At each end of a hydraulic leg, a fork swings on a steel pin that is fixed in a cross block. One bearing is needed in each ear of the fork.

- Ears: 18 mm thick, bored 31 mm, with inner faces 56 mm apart.
- Pin: hardened steel, 24.95 mm, with a grease outlet inside each ear.
- Cross block: 49.7 mm wide, centred between the ears. It must not rub on them, and side play should be about 0.15 mm at each side.
- Load: up to 25 kN across each bearing, half of the leg's 50 kN push.
- Motion: slow swings of some tens of degrees, all day.
- The bearing goes in from between the ears, and must be replaceable in the workshop.
- 48 a year.

Slow swings under 25 kN with grease suit plain phosphor bronze better than rollers, which tend to dent their tracks while rocking. The bush is turned from bar.

A 3 mm flange, 42 mm across, fills the 3.15 mm gap beside the cross block and leaves the 0.15 mm of play. The bore runs through the flange too, so about 20 mm of it carries: 25,000 / (25 × 20) = 50 MPa.

The outside is 31.06 mm, a 0.06 mm press in the ear. Pressing closes the bore by about 0.05 mm, so I turn it to 25.05 and it ends at 25.00, with 0.05 mm of running clearance on the pin. The nose tapers over its last 1.5 mm to start straight in the ear, and both ends of the bore are chamfered so that the pin enters without shaving bronze.

CAD program (build123d, mm):

```python
"""Fork bush."""

from build123d import *

PRESS = 0.06
CLOSE_IN = 0.05
FLANGE_T = 3
SLOT = 56
FORK_W = 92
PIN_D = 25
PIN_BUSH = 31


def half_section(points):
    """The (radius, z) outline of a round piece."""
    with BuildSketch(Plane.XZ) as section:
        Polygon(*points, align=None)
    return section.sketch


def bush_profile(bore, seat, flange, length):
    """A flanged bush before pressing: the flange lies below z = 0, and both its rim and the nose have a lead-in."""
    r, outer = (bore + CLOSE_IN) / 2, (seat + PRESS) / 2
    return {"outside": [(flange / 2 - 1.5, -FLANGE_T), (flange / 2, 1.5 - FLANGE_T), (flange / 2, 0), (outer, 0), (outer, length - 1.5), (outer - 0.5, length)],
            "inside": [(r + 0.5, -FLANGE_T), (r, 0.5 - FLANGE_T), (r, length - 0.5), (r + 0.5, length)]}


def closed(profile):
    """Outside and inside both run upward; a solid piece has no inside."""
    outside = profile["outside"]
    return outside + profile.get("inside", [(0, outside[0][1]), (0, outside[-1][1])])[::-1]


FORK_BUSH = bush_profile(PIN_D, PIN_BUSH, 42, (FORK_W - SLOT) / 2)
outline = closed(FORK_BUSH)

with BuildPart() as piece:
    revolve(half_section(outline), Axis.Z)

result = piece.part
```
